A welding robot carries its wire feeder on a steel shelf at the elbow. The feeder's body is live at welding voltage and the shelf is earthed, so the two must never touch.
- Feeder foot: flat, 92 × 64 mm, four M6 threads on 70 × 44 mm, centred.
- Shelf: 5 mm steel, 80 mm wide under the foot's short side, running on to the elbow at one end and ending 49 mm from the feeder's centre at the other, except for a 28 mm wide tail that runs on along one edge.
- Insulating bushes, 8 mm across and 7 mm long, come up through the shelf round each screw.
- Load: 3.4 kg of feeder, shaken by every stop of the arm, plus the clamping of four M6 screws.
- Metal dust settles here; surface paths from foot to shelf should be 5 mm or more at the edges.
- Up to 45 °C around it; 4,000 a year.

What separates foot and shelf has to insulate, stay flat under four screws and shed dust. A plain acetal plate does that, and laser-cutting it from sheet needs no mould.

It is 3 mm thick. The bushes rise 2 mm above the shelf and so end inside the plate's holes, 1 mm short of the foot. Inside a hole, the way from the live screw to the shelf therefore leads over the top of the bush. The foot is live too, though, and there only the plate's thickness parts it from the shelf: 3 mm, straight down the 0.15 mm gap round the bush. The way over the bush is as short: 0.9 mm across its wall and 2 mm down its side, 2.9 mm in all. Foot, shelf and bush shut both paths off from the dust, so the 5 mm asked for at the edges doesn't apply to them.

The plate measures 98 × 78 mm. It stands out 3 mm beyond the foot at the ends and 7 mm at the sides. With the plate's thickness, the shortest way over its edge is 3 + 3 = 6 mm, above the 5 mm asked for. It also ends level with the shelf's free end and stays 1 mm inside it at each side, so no edge hangs over to be broken off. Four 8.3 mm holes fit over the bushes and place the plate.

CAD program (CadQuery, mm):

```python
"""Feeder insulator."""

import cadquery as cq


def grid(w, h, x=0, y=0):
    return [(x + i * w / 2, y + j * h / 2) for i, j in ((1, 1), (-1, 1), (-1, -1), (1, -1))]


FEEDER_FEET = grid(70, 44)
INSULATION = 3
BUSH_D = 8

result = (
    cq.Workplane("XY")
    .box(98, 78, INSULATION, centered=(True, True, False))
    .edges("|Z")
    .fillet(5)
    .faces("<Z")
    .workplane(origin=(0, 0, 0), invert=True)
    .pushPoints(FEEDER_FEET)
    .circle(BUSH_D / 2 + 0.15)
    .cutThruAll()
)
```
